Each motor needs its electrical data where a fitter can read it for as long as the motor lasts, in coolant mist and with wiping rags about. Design the plate that carries them.

It goes on the outside of a finned aluminium housing. The fin tips lie on a cylinder of 88 mm radius and run parallel to its axis, straight for 120 mm. They are 2.2 mm thick at 11 mm pitch. Cooling air flows between them along the axis and must not be blocked. There is no flat spot big enough and no room for screws in the fins.

About 65 x 28 mm of text area is wanted. The housing warms up in service, and the plate must not have sharp corners. Quantity: 3,000 a year.

The fins offer only narrow lines of support on a curve, so the plate is bent to their 88 mm radius and stuck to their tips. It spans three fins and leaves the air channels below it open.

Aluminium 5052-H32 does not rust in coolant mist and expands with the housing, so warming does not work the adhesive. The plate is laser cut, tumbled to take the burr off its edges, coated, engraved and curved. No press tool is needed.

The motor's data is laser engraved through the dark grey coating to the bare aluminium, while the plate is still flat, and reads bright on dark; printed ink would wear off under coolant and rags. The engraving takes off little more than the coating, so the model leaves it out.

It is 70 mm long along the fins and covers 21 degrees of arc, which is 88 x 0.367 = 32 mm. That holds the text area with a margin of about 2 mm. Corners have 2 mm radii, so they neither cut hands nor catch a rag.

The sheet is 0.61 mm thick and bridges the 8.8 mm gaps between the fins.

The model, in CadQuery:

```python
"""Rating plate."""

import cadquery as cq

FIN_R = 88
LABEL_L = 70
LABEL_ARC = 21
LABEL_T = 0.61
LABEL_R = 2

# The outer face carries the motor's data, laser engraved through the coating before curving; not modelled
plate = (
    cq.Workplane("XZ")
    .center(FIN_R + LABEL_T / 2, 0)
    .rect(LABEL_T, LABEL_L)
    .revolve(
        LABEL_ARC,
        (-FIN_R - LABEL_T / 2, 0, 0),
        (-FIN_R - LABEL_T / 2, 1, 0),
    )
    .edges("%LINE and (not |Z)")
    .fillet(LABEL_R)
)

result = plate
```
